- Covers the head of a plate stacker and, with the reader in place, keeps fingers from the drives below. 200 a year.
- Datum (mm): x from midway between the stacks, y from their centres away from the reader, z from the datum plate's top.
- Datum plate: x ±210.2, y −75 to 104.5, 6 thick; M3 threads in both ends at y −40 and 70, z −3. Parts on it stand 13.5 high.
- Magazines: 145 × 108, corners R8, at x ±80; they lift straight out. From the reader's side of each, a 3 mm pin stands out 3.5, at 47.9 toward +x from its centre, z 4.5; a magazine put in end for end must stand on this pin, on the cover.
- Clamps: uprights within 72.5 either side of each magazine's centre, y −61.5 to −55.5; crossbars start at z 18.
- Reader's carrier: enters at x −183 to 190, below z −6 (left) and 2 (right).
- Base: top at z −55, but −60 along the ends.
- Posts: 20 mm round, from the base to the datum plate, at x ±199, y −64 and 94.
- Barcode reader, right end: M3 screws at y ±11, z −16.5, beam between.
- A 4 mm pin is parked at (−140, 97).
- Ethanol wipes.

The cover must close three sides down to the base and leave the fourth open for the carrier. I fold it from one blank of 1.5 mm DC01 steel, laser-cut and powder-coated, with the top and four walls in a single piece.

The top lies at z = 16. Its underside clears the tallest sensor by 1 mm, and the clamps' crossbars pass 2 mm above it. The far wall and most of both ends reach down to z = −54, at most 6 mm above the base, so no finger gets in there. The reader's side stops at −29.5 and is cut away over the carrier's width. The 27.5 mm of each end next to it also stop at −29.5; there a post stands behind the gap and leaves 8 mm to the deeper part, still too narrow for a finger.

Each magazine has an opening 1 mm larger all round, joined to a slot for its clamp's uprights. The slot also lets the magazine's pin through. With the magazine end for end, the pin lands on the opening's far edge, which it overlaps by 2.5 mm, and the magazine stands 13 mm too high. Between the two slots 10.4 mm of sheet remains.

Inside, the ends clear the datum plate by 0.3 mm, so the four side screws pull them against it with hardly any bending. The barcode reader looks through a 14 × 10 mm window between its own screws.

CAD program (CadQuery, mm):

```python
"""Housing."""

import cadquery as cq

T, R, SEAM = 1.5, 2, 0.25                       # sheet, its inside bend radius, the gap at box corners
BEND = T + R
STACK_X = 80
DATUM_T = 6
STACKS = (-STACK_X, STACK_X)
HOOD_X, HOOD_Y, HOOD_Z = 212, (-77.5, 107), (-29.5, 16)
HOOD_MOUTHS = [((-183, 0), -6), ((0, 190), 2)]                  # for the reader's carrier: x from and to, top
SKIRT_Y, SKIRT_Z = -50, -54                                     # with the reader in place, it keeps fingers from the drives
HOOD_SCREWS = [(y, -DATUM_T / 2) for y in (-40, 70)]
SCANNER_Z, SCANNER_SCREWS = -16.5, (-11, 11)
ALIGN_D = 4
ALIGN_PARK = (-140, 97)
MAG_X = 72.5
MAG_Y = 54
MAG_R = 8
BRIDGE_X = 74
STAY_T = 6
BRIDGE_Y = -MAG_Y - 1.5 - STAY_T                # its face toward the magazine


def row(xs, y=0):
    return [(x, y) for x in xs]


def both(size):
    return -size, size


def block(x, y, z):
    return (
        cq.Workplane("XY", origin=(min(x), min(y), min(z)))
        .box(abs(x[1] - x[0]), abs(y[1] - y[0]), abs(z[1] - z[0]), centered=False)
    )


def fold(plane, width, height, span):
    """A strip with two square bends, open below, drawn out along the plane's normal."""
    (a, b), (low, top) = width, height
    return (
        cq.Workplane(plane).workplane(offset=span[0])
        .moveTo(a, low)
        .lineTo(a, top - BEND)
        .tangentArcPoint((a + BEND, top), relative=False)
        .lineTo(b - BEND, top)
        .tangentArcPoint((b, top - BEND), relative=False)
        .lineTo(b, low)
        .lineTo(b - T, low)
        .lineTo(b - T, top - BEND)
        .tangentArcPoint((b - BEND, top - T), relative=False)
        .lineTo(a + BEND, top - T)
        .tangentArcPoint((a + T, top - BEND), relative=False)
        .lineTo(a + T, low)
        .close()
        .extrude(span[1] - span[0])
    )


def opening(points, x, y, radius):
    """Rounded rectangles through the top sheet."""
    return (
        cq.Workplane("XY", origin=(0, 0, top - T / 2))
        .pushPoints(points)
        .box(x, y, T)
        .edges("|Z").fillet(radius)
    )


(near, far), (low, top) = HOOD_Y, HOOD_Z
housing = fold("YZ", HOOD_Y, HOOD_Z, both(HOOD_X - BEND))
housing = housing.union(fold("XZ", both(HOOD_X), HOOD_Z, (BEND - far, -near - BEND)))
for y in (near, far - T):
    housing = housing.union(block(both(HOOD_X), (y, y + T), (low, top - BEND - T)))
for x in (-HOOD_X, HOOD_X - T):
    housing = housing.union(block((x, x + T), (near + T + SEAM, far - T - SEAM), (low, top - BEND - T)))
    housing = housing.union(block((x, x + T), (SKIRT_Y, far - T - SEAM), (SKIRT_Z, low)))
housing = housing.union(block(both(HOOD_X), (far - T, far), (SKIRT_Z, low)))

for span, z in HOOD_MOUTHS:
    housing = housing.cut(block(span, (near, near + T), (low, z)))
housing = housing.cut(
    cq.Workplane("XZ", origin=(0, near, 0)).pushPoints(row(both(199), -15)).circle(2.5 / 2).extrude(-T)
)
housing = housing.cut(
    cq.Workplane("XY", origin=(0, 0, top)).pushPoints([ALIGN_PARK]).circle((ALIGN_D + 1) / 2).extrude(-T)
)
housing = housing.cut(opening(row(STACKS), 2 * (MAG_X + 1), 2 * (MAG_Y + 1), MAG_R + 1))
housing = housing.cut(opening(row(STACKS, BRIDGE_Y + 7), 2 * BRIDGE_X + 1.6, 15.6, 1))
housing = housing.cut(
    cq.Workplane("YZ", origin=(HOOD_X, 0, 0))
    .pushPoints(HOOD_SCREWS + row(SCANNER_SCREWS, SCANNER_Z))
    .circle(3.4 / 2)
    .extrude(-T)
)
housing = housing.cut(
    cq.Workplane("YZ", origin=(-HOOD_X, 0, 0)).pushPoints(HOOD_SCREWS).circle(3.4 / 2).extrude(T)
)
housing = housing.cut(block((HOOD_X - T, HOOD_X), both(7), (SCANNER_Z - 5, SCANNER_Z + 5)))   # the scanner's window

result = housing
```
